The front of a drone's camera pod needs a dark, glossy face that makes a tiny camera look like a larger one and takes knocks first.

It sits in a recess 0.6 mm deep. Seen from the front, with the origin at the recess's centre, x right and y up, the outline runs through (±8.85, −5.95), (±11.05, −3.75), (±11.05, 3.75) and (±9.65, 5.15). The top edge arches to y 6.15, and the corners are rounded to about 1 mm. The camera's 5 mm barrel ends flush with the recess floor at (−5.8, 0) and needs a clear, wide view. The floor also has a free 3 mm hole at (3, 3).

Nothing limits the plate in front. It is exposed to grit, sun and fingers. Plan for 100,000 a year.

Polycarbonate suits a face that gets hit, and a dark tint gives the look without paint. The plate is injection moulded.

Its outline follows the recess with 0.05 mm of clearance all round. It is 1.1 mm thick, so it stands 0.5 mm proud of the pod and meets a knock before the pod's edge does. A 0.4 mm chamfer softens the rim.

Tinted plastic in front of the lens would darken the picture, so there is an open hole of 3.4 mm at x −5.8. It flares at 100° to 4.8 mm at the front, to keep its edge out of a wide view.

The back is flat for glue. The mould feeds the plate from behind, at the free 3 mm hole. The gate's stub disappears into that hole, and the rim stays clean where it enters the recess.

CAD program (CadQuery, mm):

```python
"""Camera faceplate."""

import cadquery as cq

FACE_W = 22
FACE_H = 11.8
LENS_Y = 5.8
FACE_ARCH = 1  # of the faceplate's upper edge


def face_plan(grow=0):
    """The faceplate's outline, with its arched upper edge."""
    w, h, cut = FACE_W / 2 + grow, FACE_H / 2 + grow, 2.2
    brow = h + 0.2 - FACE_ARCH
    lower = [(-w + 1.4, brow), (-w, h - cut), (-w, cut - h), (cut - w, -h), (w - cut, -h), (w, cut - h), (w, h - cut), (w - 1.4, brow)]
    return cq.Workplane("XY").polyline(lower).threePointArc((0, brow + FACE_ARCH), lower[0]).close()


plate = face_plan().extrude(1.1).edges("|Z").fillet(1)
plate = plate.faces(">Z").edges().chamfer(0.4)
plate = (
    plate.faces(">Z")
    .workplane(origin=(0, 0, 1.1))
    .pushPoints([(-LENS_Y, 0)])
    .cskHole(2 * 1.7, 2 * 2.4, 100, depth=2)
)

result = plate
```
